This bar leads weld current from a flexible shunt to the moving electrode holder of a spot welding gun: 10 kA for 0.3 s a spot at 7% duty. It travels with the holder, 150 mm at up to 250 mm/s.

Distances run forward from the holder's front face, heights from the bar's middle. The holder has two holes for M8 screws, 7.5 mm above and below the middle, entered from behind. The shunt's end is a copper lug, 30 high and 12 thick. It lies against the bar's left side from 53 to 125 mm, with holes for M8 at 71 and 107, at mid-height. Seen from the front, the holder's two holes are 11 mm to the right of the lug's contact face.

Cooling water, 4 l/min, must pass through the bar's front end and draw heat from the shunt. One hose comes from below and one leaves forward, both on M14×1.5 fittings. 1,500 a year.

At 7% duty, 10 kA heats like a steady 10,000 × √0.07 = 2,650 A. A drawn copper bar of 22 × 30 mm has 484 mm² left where an M8 hole crosses it, so it carries 5.5 A/mm² there, with water close by.

Thirty millimetres matches the lug's height, for full contact. The bar is sawn 161 mm long and milled at both ends to 159, which leaves 34 mm beyond the lug for the water. There an M14×1.5 port from below, 137 mm from the holder, meets an 8 mm hole drilled in from the front port. The way is short, has no plugs and stays clear of the shunt's screws.

The lug's two M8 threads go right through the 22 mm width, and the holder's two are 18 deep in the end face. All joints are flat faces pulled together by screws. The rear end passes 10 kA into the holder and the front end seals a water fitting. A sawn face is too rough and too far out of square for either, so both ends are milled. The drawn sides stay as they are, and the rest is drilling and tapping in a jig.

The model, in CadQuery:

```python
"""Moving bar, in the gun's coordinates: seen from the front, x runs to the right and z up, and forward is -y.
The holder's front face is at y = -205, the bar's middle at z = -70 and its left side at x = 46."""

from math import radians, tan
import cadquery as cq

PITCH = {8: 1.25, 14: 1.5}
BAR_Z = (-85, -55)
BAR_W = 22
SHUNT_Y = (-330, -258)
BAR_END = -364
MOVING_BAR_X = 46
HOLDER_Y = (-205, -165)


def turned(profile):
    """Revolves corners (radius, height) about the z axis."""
    return cq.Workplane("XZ").polyline(profile).close().revolve(360, (0, 0, 0), (0, 1, 0)).val()


def drilled(d, depth):
    r = d / 2
    return turned([(0, 0), (r, 0), (r, -depth), (0, -depth - r / tan(radians(118 / 2)))])


def tapped(d, depth):
    """A blind thread at its full diameter, with the end of its pilot hole below."""
    r, pilot = d / 2, round(d - PITCH[d] + 0.01, 1) / 2
    full = depth + 2 * PITCH[d]
    return turned([(0, 0), (r, 0), (r, -depth), (pilot, -depth), (pilot, -full), (0, -full - pilot / tan(radians(140 / 2)))])


WATER_BORE = 8
BAR_MID = (BAR_Z[0] + BAR_Z[1]) / 2
BAR_X = MOVING_BAR_X + BAR_W / 2
SHUNT_BOLTS_Y = (SHUNT_Y[0] + 18, SHUNT_Y[1] - 18)
BAR_PORT_Y = BAR_END + 22  # the port from below, in the front end beyond the lug, where the water draws heat from the shunt

bar = cq.Workplane("XY", origin=(MOVING_BAR_X, BAR_END, BAR_Z[0])).box(
    BAR_W, HOLDER_Y[0] - BAR_END, BAR_Z[1] - BAR_Z[0], centered=False
)

# bolts to the holder
holder_bolt = tapped(8, 18)
holder_bolts = (
    cq.Workplane("ZX", origin=(BAR_X, HOLDER_Y[0], BAR_MID))
    .pushPoints([(-7.5, 0), (7.5, 0)])
    .eachpoint(lambda loc: holder_bolt.moved(loc), True)
)
for bolt in holder_bolts.vals():
    bar = bar.cut(cq.Workplane(obj=bolt))

# bolts to the shunt
shunt_bolts = (
    cq.Workplane("YZ", origin=(MOVING_BAR_X, 0, BAR_MID))
    .pushPoints([(y, 0) for y in SHUNT_BOLTS_Y])
    .circle(8 / 2)
    .extrude(BAR_W)
)
bar = bar.cut(shunt_bolts)

# fine threads for push-in fittings, and the water bore between them
port_below = cq.Workplane(obj=tapped(14, 12)).rotate((0, 0, 0), (1, 0, 0), 180).translate((BAR_X, BAR_PORT_Y, BAR_Z[0]))
port_front = cq.Workplane(obj=tapped(14, 9)).rotate((0, 0, 0), (1, 0, 0), 90).translate((BAR_X, BAR_END, BAR_MID))
water_bore = (
    cq.Workplane(obj=drilled(WATER_BORE, BAR_PORT_Y - BAR_END))
    .rotate((0, 0, 0), (1, 0, 0), 90)
    .translate((BAR_X, BAR_END, BAR_MID))
)

result = bar.cut(port_below).cut(port_front).cut(water_bore)
```
